Four of these hold up the sheet-metal deck of a low warehouse robot, near its sides, and are also what the deck is screwed to.

- Below: a 15 mm steel base plate with an M8 thread right through. Nothing may stick out underneath.
- Above: the deck's underside, 120.5 mm over the plate's top. The deck is 1.5 mm thick, has a 4.5 mm hole on the post's axis and is held by an M4 x 8 screw.
- A person may step on the deck straight above one post: 800 N.
- It is fitted and removed with ordinary hand tools.
- Dry indoor air; 1,200 pieces a year.

Strength asks for little here. On the smallest shoulder area, about 74 mm², 800 N gives 11 MPa, and a post of this length would buckle only at some 40 kN. Threads and a spanner settle the size instead.

Hexagon bar, 12 mm across flats, leaves a 2 mm shoulder round an M8 stud and takes a common spanner along its whole length. It needs no milled flats, so the post comes off the lathe complete. Free-cutting steel suits the two threads.

The stud is turned on the bar, which saves a loose screw. It is 13 mm long and ends 2 mm inside the plate. A relief 2.5 mm long under the shoulder lets the hexagon seat flat. The upper end has 10 mm of M4 thread; the screw reaches 6.5 mm into it.

The part in OpenSCAD (millimetres):

```openscad
// Deck post.

$fn = 96;
eps = 0.01;

PITCH = [[3, 0.5], [4, 0.7], [5, 0.8], [6, 1], [8, 1.25], [10, 1.5], [12, 1.75]];  // ISO metric coarse
SHELL_T = 1.5;
DECK_TOP = 156;
WALL_TOP = DECK_TOP - SHELL_T;
BASE_LOW = 19;
BASE_T = 15;
BASE_TOP = BASE_LOW + BASE_T;

POST_AF = 12;
POST_L = WALL_TOP - BASE_TOP;
POST_STUD = 13;
POST_THREAD = 10;
STUD_PROFILE = [[3.1, 0], [3.1, -2.5], [4, -2.5], [4, 1 - POST_STUD], [3, -POST_STUD]];  // M8 with its relief

// A blind thread, drilled three pitches deeper.
module tapped_hole(d, depth) {
    pitch = lookup(d, PITCH);
    core = (d - pitch) / 2;
    end = depth + 3 * pitch;
    rotate_extrude()
        polygon([
            [0, eps], [d / 2, eps], [d / 2, -depth],
            [core, -depth], [core, -end], [0, -end - 0.6 * core]
        ]);
}

module stud_post(length) {
    cylinder(h = length, r = POST_AF / 2 / cos(30), $fn = 6);
    rotate_extrude()
        polygon(concat([[0, 0]], STUD_PROFILE, [[0, -POST_STUD]]));
}

difference() {
    stud_post(POST_L);
    translate([0, 0, POST_L])
        tapped_hole(4, POST_THREAD);
}
```
